We need the piece that closes the bottom and one broad side of an oil-filled capacitor case.

Datum: centre of the case, at the lower edges of its walls; x across, y along, z up.
- The existing U-shaped shell is 1.52 mm steel. Its end walls have outside faces at y = ±126 mm and free edges at x = 58.48 mm, with lower corners rounded to 2.5 mm.
- The shell's broad wall has its outside face at x = -60 mm and outside corners of 4 mm radius. Its rim is at z = 267 mm.
- A lid with its top at z = 255 mm is joined to this part from above.
- The bottom carries up to 13 kg, or 128 N, and the case hangs by its end walls.
- Warm oil grows by 0.038 l with no outlet. This broad side takes half.
- The cubicle floor is at z = -16 mm; the next case begins at x = 110 mm, and air must rise between.
- Joints must be oil-tight and reachable from outside. Make 600 a year.

Bottom and broad wall are one L of 1.52 mm DC01 steel, laser cut and folded once, and painted only after the case is welded, filled and sealed. Two separate plates would add a seam at the lowest edge, under the oil. As an L, the part meets the shell along one continuous line, down one end wall, round the bottom and up the other.

- It is 250.5 mm long, so each side edge stops halfway across the shell's 1.52 mm wall. The 0.76 mm step left outside takes a corner weld. The bottom laps the shell's broad wall in the same way, with its corners rounded to follow the shell.
- The 2.5 mm inside fold fits the shell's rounded corners.
- The welds along the two end walls alone could carry the load: 128 N / (2 x 117 mm) = 0.55 N/mm.
- The wall stays plain so that it can flex. 19,000 mm³ over 249 x 252 mm is 0.3 mm of bulge on average.

The part in build123d (millimetres):

```python
"""Case back. The other broad wall and the bottom."""

from build123d import *

CASE_W, CASE_L, CASE_H, CASE_T = 120, 252, 267, 1.52
BEND_R = 2.5  # all steel sheet
BACK_L = CASE_L - CASE_T  # laps half the wall


def bent(points, t, r):
    """Section of a sheet whose middle runs through the points, with inner radius r."""
    with BuildSketch() as section:
        with BuildLine():
            FilletPolyline(*points, radius=r + t / 2)
        trace(line_width=t)
    return section.sketch


x, z = (CASE_W - CASE_T) / 2, -CASE_T / 2
with BuildPart() as back:
    with BuildSketch(Plane.XZ):
        add(bent([(-x, z), (x, z), (x, CASE_H)], CASE_T, BEND_R))
    extrude(amount=BACK_L / 2, both=True)
    fillet(back.edges().filter_by(Axis.Z).group_by(Axis.X)[0], BEND_R + CASE_T / 2)

result = back.part
```
